- Fixed, see-through upper front of a bench robot; the door below hangs from it.
- Datum: the machine's centre line and the door's hinge axis.
- Steel posts stand at ±285, set apart by aluminium cross members. The top member starts 201 mm up, 1 mm behind the pane.
- M4 screws hold it to tabs on the posts at ±276, heights 21 and 180, under metal strips that reach in to ±267.
- Two hinges, each with M4 screws at heights 12.5 and at ±233.5 and ±258.5.
- The door's upper edge is 1 mm below the axis.
- Load: door of 1.1 kg; each hinge twists the pane with 1.6 N m.
- 5 to 40 °C, assembled at 20; wiped with 70% ethanol.
- 150 a year.

Ethanol crazes acrylic, so the pane is tinted polycarbonate, 4 mm thick, routed from sheet with its holes in one set-up.

It measures 568 x 201 mm. That leaves 1 mm to each post and 1 mm above the hinge axis, and laps the top member by 1 mm so no slit shows.

Polycarbonate grows about 42 millionths per degree more than the aluminium that sets the posts apart. Over the 552 mm between the outer screws, 20 degrees gives 0.5 mm. Every hole is therefore 6 mm for an M4 screw, which allows 1 mm each way.

The hinges sit close beside the strips, so their twist has only a short way to go through the plastic. The two screws on each side are 159 mm apart and take 1.6 N m as a pair of 10 N forces. The corners are rounded to 5 mm.

The model, in build123d:

```python
"""Front pane, lying on its back: x from the machine's centre line, y up from the bench, with the hinge axis at y = 475."""

from build123d import *

HANGING = (Align.CENTER, Align.CENTER, Align.MAX)
CUT = Mode.SUBTRACT


def grid(xs, ys):
    return [(x, y) for x in xs for y in ys]


def pair(half, middle=0):
    return middle - half, middle + half


TOP = 706
SHEET = 2
PANE = 4
PANE_HOLE = 6
PANE_GAP = 1
POST = 285  # inner edge of the side frames
PANE_EDGE = POST - PANE_GAP
HEADER = (50, 27)
STRIP_X = 276
STRIP_Z = (496, 655)
HINGE_X = 246
HINGE_Z = 475
HINGE_HOLE = 12.5


def above(z, points):
    return [Pos(x, y, z) for x, y in points]


def panel(xs, ys, radius=0, mode=Mode.ADD):
    size = abs(xs[1] - xs[0]), abs(ys[1] - ys[0])
    with Locations((sum(xs) / 2, sum(ys) / 2)):
        return RectangleRounded(*size, radius, mode=mode) if radius else Rectangle(*size, mode=mode)


def drill(places, d, depth):
    with Locations(*places):
        Cylinder(d / 2, depth, align=HANGING, mode=CUT)


def hinge_holes(leaf):
    return grid([x for middle in pair(HINGE_X) for x in pair(HINGE_HOLE, middle)], [HINGE_Z + leaf * HINGE_HOLE])


half = PANE_EDGE
heights = (HINGE_Z + PANE_GAP, TOP - SHEET - HEADER[1])
radius = 5
holes = grid(pair(STRIP_X), STRIP_Z) + hinge_holes(1)
notch = None

with BuildPart() as pane:
    with BuildSketch() as outline:
        panel(pair(half), heights, radius)
        if notch:
            base, top, high = notch
            low = heights[0]
            Polygon((-base, low), (base, low), (top, low + high), (-top, low + high), align=None, mode=CUT)
            fillet(outline.vertices().filter_by_position(Axis.X, -base - 1, base + 1), 5)
    extrude(amount=PANE)
    drill(above(PANE, holes), PANE_HOLE, PANE)  # wide holes let the pane grow

result = pane.part
```
